Each axis of a plate reader's stage is pulled by an open toothed belt. This part joins the belt's two ends and fixes them to the moving plate above.

- Belt: GT2, 2 mm pitch, 6 mm wide, on edge, with its teeth towards the other run. Its upper edge is 4.5 mm below the plate's underside.
- Pull: the motor can hold 0.26 N m on a pulley of 6.37 mm pitch radius.
- Plate: two 3.4 mm holes, 16 mm apart along the belt, 5 mm from its pitch line on the toothless side.
- Room: 13 mm from the plate's underside to the surface below. At the end of travel an idler's flange comes within 14 mm of the part's centre, along the belt.
- Belt ends must be fitted and released with hand tools.
- Works at 55 °C; 800 a year.

The motor pulls with at most 0.26 N m / 6.37 mm = 41 N. The belt's preload adds to that: taken as half the motor's pull, 20 N, it brings the worst pull on a belt end to 61 N, and a smooth grip could let the end creep. The clamp therefore holds the teeth. Ten 1.3 mm holes at the belt's 2 mm pitch open into a 0.8 mm slit, giving each end five tooth gaps, or about 12 N a tooth.

The slit is open below, so the belt is pushed in edgewise. It is 7.5 mm deep in a 12 mm block, which stops the belt's upper edge at the required 4.5 mm under the plate. One M3 set screw per end presses on the belt's back and keeps the teeth in their gaps.

The block is 24 mm long: five gaps a side fit, and it stays 2 mm from the idler's flange. Its 12 mm height leaves 1 mm below. Two M3 threads take the plate's screws.

It is milled from 6061-T6 aluminium, which holds the fine tooth gaps and the threads, then black anodised. No mould is needed for 800 a year.

The part in build123d (millimetres):

```python
"""Belt clamp."""

from build123d import *

Y = Vector(0, 1, 0)
Z = Vector(0, 0, 1)
SIDES = (-1, 1)
CUT = Mode.SUBTRACT
STANDING = (Align.CENTER, Align.CENTER, Align.MIN)
CLAMP_HOLES, CLAMP_SET, CLAMP_SLIT, CLAMP_DEPTH = [(s * 8, -5) for s in SIDES], (-3, 3), (-0.5, 0.3), 7.5


def seat(at, out=Z, x=None):
    return Location(Plane(origin=at, x_dir=x, z_dir=out))


def level(spots, z):
    return [(x, y, z) for x, y in spots]


def box(x0, x1, y0, y1, z0, z1, r=0, mode=Mode.ADD):
    """A block between those planes, its upright corners rounded by r."""
    with BuildSketch(Plane.XY.offset(z0)) as outline:
        with Locations(((x0 + x1) / 2, (y0 + y1) / 2)):
            RectangleRounded(abs(x1 - x0), abs(y1 - y0), r) if r else Rectangle(abs(x1 - x0), abs(y1 - y0))
    extrude(outline.sketch, z1 - z0, dir=Z, mode=mode)


def rods(points, d, length, way=Z, mode=Mode.ADD):
    with Locations(*[seat(p, way) for p in points]):
        Cylinder(d / 2, length, align=STANDING, mode=mode)


def holes(points, d, depth, way=-Z):
    rods(points, d, depth, way, CUT)


slit = True

with BuildPart() as clamp:
    box(-12, 12, -9, 3.5, -12, 0)
    holes([(x, CLAMP_SLIT[1] + 0.1, -12) for x in range(-9, 10, 2)], 1.3, CLAMP_DEPTH, Z)
    holes(level(CLAMP_HOLES, 0), 3, 12)
    if slit:
        box(-12, 12, *CLAMP_SLIT, -12, CLAMP_DEPTH - 12, mode=CUT)
        holes([(x, -9, -7.5) for x in CLAMP_SET], 3, 9 + CLAMP_SLIT[0], Y)

result = clamp.part
```
